The idler wheel at the end of each track is clamped to a 1.9 mm aluminium frame plate and slides along a slot to tension the track. Its axle must stand off from the plate; this piece fills the gap.

- Gap from the plate's outer face to the axle's end: 3.48 mm.
- Axle's end: flat seat, 7.7 mm across.
- Slot in the plate: 4.5 mm wide.
- An M4 screw passes through the plate and this piece into the axle and clamps with about 1.9 kN.
- Track pull: up to 100 N, 26 mm outside the plate.

Keep the screw's clamping pressure on the plate below 60 MPa, so that the slot's edges stay smooth enough to slide on. 2,000 a year, dry use.

The length is given, so the question is how wide the foot must be. A ring no wider than the axle's 7.7 mm seat would rest on only about 14 mm² beside the slot: 1,900 / 14 = 136 MPa. At 12 mm across, about 60 mm² bears on the plate, and the pressure falls to 32 MPa.

The wider foot also resists tipping. The track's moment is 100 x 26 = 2,600 N mm, while the clamp holds 1,900 x 5.5 = 10,450 N mm about the edge of the contact beside the slot.

It is a plain ring, 3.48 mm long, with a 4.2 mm hole that keeps it close to the M4 screw. I turn it from 6061-T6 bar, drill it and part it off, then face the parted side so that both ends are flat and the axle stands square.

The part in CadQuery (millimetres):

```python
"""Idler spacer."""

import cadquery as cq

SHEET = 1.9  # the stock nearest 2 mm
CLOSE_M4 = 4.2
ARM_PLAY = 0.08
INNER_THRUST_T = 1.5
FRAME_Y = 94
SPACER_D = 12  # spreads the idler's pull over the frame
ARM_Y = FRAME_Y + INNER_THRUST_T + ARM_PLAY
AXLE_Y = ARM_Y + SHEET
SPACER_L = AXLE_Y - FRAME_Y

spacer = (
    cq.Workplane("XY")
    .circle(SPACER_D / 2)
    .circle(CLOSE_M4 / 2)
    .extrude(SPACER_L)
)

result = spacer
```
